Between an exoskeleton's spine and the wearer's waist belt a spacer is needed, which holds the belt 15 mm in front of the spine. The spine's front face is 50 mm wide, with corners rounded by 3.5 mm; the belt is 50 mm high. Two M4 screws, 15 mm either side of the middle, pass through a back plate, the belt and the spacer into the spine. A wearer who leans back pushes on it with up to 500 N. It sits close to the body, in sweat, and ten are needed a year.

The spacer only has to be stiff in compression and light. It is 43 mm wide, which is the flat part of the spine's face (50 − 2 × 3.5), and 50 mm high to back the whole belt. The thickness is the 15 mm asked for.

An 18 × 40 mm window through the middle takes out a third of the plastic. Just under 1,400 mm² is left to bear, so 500 N gives about 0.4 MPa. The walls between the window and the 4.5 mm screw holes are 3.75 mm, and 4.25 mm remain outside them, so the screws can be tightened without bulging the sides.

I have it sintered in PA12, which sweat does not corrode. It is hidden behind the belt, so it stays unpainted. The outer corners are rounded by 5 mm.

CAD program (FreeCAD, mm):

```python
"""Lumbar block. Sets belt and lumbar plate off from the spine."""

import FreeCAD as App
import Part
from FreeCAD import Vector

BAND_Y = 165
TUBE_R = 3.5
SPINE_W = 50
BELT_W = 50
BELT_BACK = 150
LUMBAR_PITCH = 30
CLEAR = {2.5: 2.9, 3: 3.4, 4: 4.5, 5: 5.5, 6: 6.6, 10: 10.5}


def rounded_box(width, length, height, radius):
    """Box centred on the z axis, with its upright edges rounded."""
    box = Part.makeBox(width, length, height, Vector(-width / 2, -length / 2, 0))
    upright = [e for e in box.Edges if e.BoundBox.ZLength > height / 2]
    return box.makeFillet(radius, upright)


depth = BAND_Y - BELT_BACK
block = rounded_box(SPINE_W - 2 * TUBE_R, BELT_W, depth, 5)
block = block.cut(rounded_box(LUMBAR_PITCH - 12, BELT_W - 10, depth, 4))
for x in (-LUMBAR_PITCH / 2, LUMBAR_PITCH / 2):
    block = block.cut(Part.makeCylinder(CLEAR[4] / 2, depth, Vector(x, 0, 0)))

result = block
Part.show(result)
```
